A vanity unit, 1,000 mm wide, hangs from four hooks on something fixed to the wall. That something is this part. Measure right from the unit's left end, out from the wall, and up or down from the hooks' throats.

- Hooks: 14 wide, centred at 25, 775, 825 and 975. Each has a 3.5 mm throat and drops 8 mm behind the part, filling the space from 2 to 5 mm off the wall.
- The two modules part at 800; neither may slide until a hook comes off.
- Recesses in the unit's end panels, and notches through the two panels that meet at 800, let the part run from 6 to 994. They are 14 deep off the wall, from 20 above to 110 below datum.
- Load: 1,620 N down and 1,660 N outward in all; at worst 1,050 N and 1,100 N on the left hook.
- Wall screws: 10 mm, with 30 mm washers. Pipes may lie anywhere, and drilled holes wander.
- Damp air; 3,000 a year.

The hooks need a thin edge standing 5 mm off the wall, and the screws need a web flat against it. One strip of 3 mm S700MC gives both: laser cut, joggled by two 20° bends of 4.5 mm inner radius, then zinc plated. It leaves 0.5 mm of play in the 3.5 mm throat.

The strip is 972 mm long, so it passes the outer hooks by 4 mm and keeps 8 mm from the recess ends. Two lugs, 8 mm high, stand 4 mm beside the middle hooks and stop the modules sliding; their sloped corners lead the hooks in.

Seventeen slots at 58 mm pitch give a choice of places. Each is 21 mm long and lets a screw sit up to 5 mm either way.

The web reaches 90 mm down, 50 mm below the screws, to resist prying. Suppose that the 70 mm at the strip's left end share the left hook's load. The slots leave 48.5 mm of them in the screws' row, where 1,100 × 36 + 1,050 × 5 = 44,850 N·mm on a section modulus of 48.5 × 3² / 6 = 72.8 mm³ gives about 620 MPa, under the 700 MPa yield. In 2.66 mm S355 with 31 mm slots, only 33.5 mm would remain and the stress would be about 1,140 MPa, over three times the 355 MPa yield: the strip would bend at that hook.

The 70 mm is a guess, so that place still needs a load test before release.

The part in FreeCAD (millimetres):

```python
"""Wall rail. Its upper flange stands off the wall.

The origin is on the wall, level with the top edge where the hooks' throats rest, and at mid-length,
500 right of the unit's left end; +y runs into the wall.
"""

from math import radians, tan
import FreeCAD as App
import Part
from FreeCAD import Vector

board = 16
cabinet_w = 800
module_w = 200
top_w = cabinet_w + module_w
hanger_w = 18
hook_w = 14
hook_play = 4
hook_inset = board + (hanger_w - hook_w) / 2
# S700MC; the radius is the bends' inner one
wall_rail_l, wall_rail_h, wall_rail_t, wall_rail_r = top_w - 2 * (hook_inset - hook_play), 90, 3, 4.5
wall_flange, wall_offset, joggle_angle = 10, 5, 20
joggle_h = wall_offset / tan(radians(joggle_angle))
# the slots are short, so that enough web is left between them to carry the left hook
wall_hole, slot_travel, slot_pitch, slot_count, slot_z, lug_w, lug_h = 11, 10, 58, 17, -40, 20, 8
SIDES = (-1, 1)  # left, right


def rail_lugs():
    """Stops on the rail's top edge, one at each side of the two middle hooks; their slopes lead the hooks in."""
    x, inner = cabinet_w - top_w / 2, hook_inset + hook_w + hook_play
    half, slope = lug_w / 2, lug_h / 2
    outline = [
        (-half, 0), (half, 0), (half, lug_h - slope), (half - slope, lug_h),
        (slope - half, lug_h), (-half, lug_h - slope), (-half, 0),
    ]
    face = Part.Face(Part.makePolygon([Vector(px, -wall_offset, pz) for px, pz in outline]))
    lug = face.extrude(Vector(0, -wall_rail_t, 0))
    return [lug.translated(Vector(x + s * (inner + half), 0, 0)) for s in SIDES]


def rail_slots():
    half, r = slot_travel / 2, wall_hole / 2
    top_left, top_right = Vector(-half, 0, slot_z + r), Vector(half, 0, slot_z + r)
    bottom_left, bottom_right = Vector(-half, 0, slot_z - r), Vector(half, 0, slot_z - r)
    outline = Part.Wire([
        Part.LineSegment(top_left, top_right).toShape(),
        Part.Arc(top_right, Vector(half + r, 0, slot_z), bottom_right).toShape(),
        Part.LineSegment(bottom_right, bottom_left).toShape(),
        Part.Arc(bottom_left, Vector(-half - r, 0, slot_z), top_left).toShape(),
    ])
    slot = Part.Face(outline).extrude(Vector(0, -wall_rail_t, 0))
    return [slot.translated(Vector((i - (slot_count - 1) / 2) * slot_pitch, 0, 0)) for i in range(slot_count)]


# corners of the bends, (y, z): the wall side lies higher than the room side
miter = wall_rail_t / 2 * tan(radians(joggle_angle / 2))
upper_z, lower_z = -wall_flange, -wall_flange - joggle_h
upper_inner = (-wall_offset, upper_z + miter)
upper_outer = (-wall_offset - wall_rail_t, upper_z - miter)
lower_inner = (-wall_rail_t, lower_z - miter)
lower_outer = (0, lower_z + miter)


def bend_edges(shape, *corners):
    points = [Vector(0, y, z) for y, z in corners]
    return [e for e in shape.Edges if any(e.CenterOfMass.isEqual(p, 1e-4) for p in points)]


profile = [
    (-wall_offset, 0), upper_inner, lower_outer, (0, -wall_rail_h),
    (-wall_rail_t, -wall_rail_h), lower_inner, upper_outer, (-wall_offset - wall_rail_t, 0),
    (-wall_offset, 0),
]
rail = Part.Face(Part.makePolygon([Vector(-wall_rail_l / 2, y, z) for y, z in profile]))
rail = rail.extrude(Vector(wall_rail_l, 0, 0))
rail = rail.makeFillet(wall_rail_r, bend_edges(rail, upper_inner, lower_inner))
rail = rail.makeFillet(wall_rail_r + wall_rail_t, bend_edges(rail, upper_outer, lower_outer))

result = rail.fuse(rail_lugs()).cut(rail_slots()).removeSplitter()
Part.show(result)
```
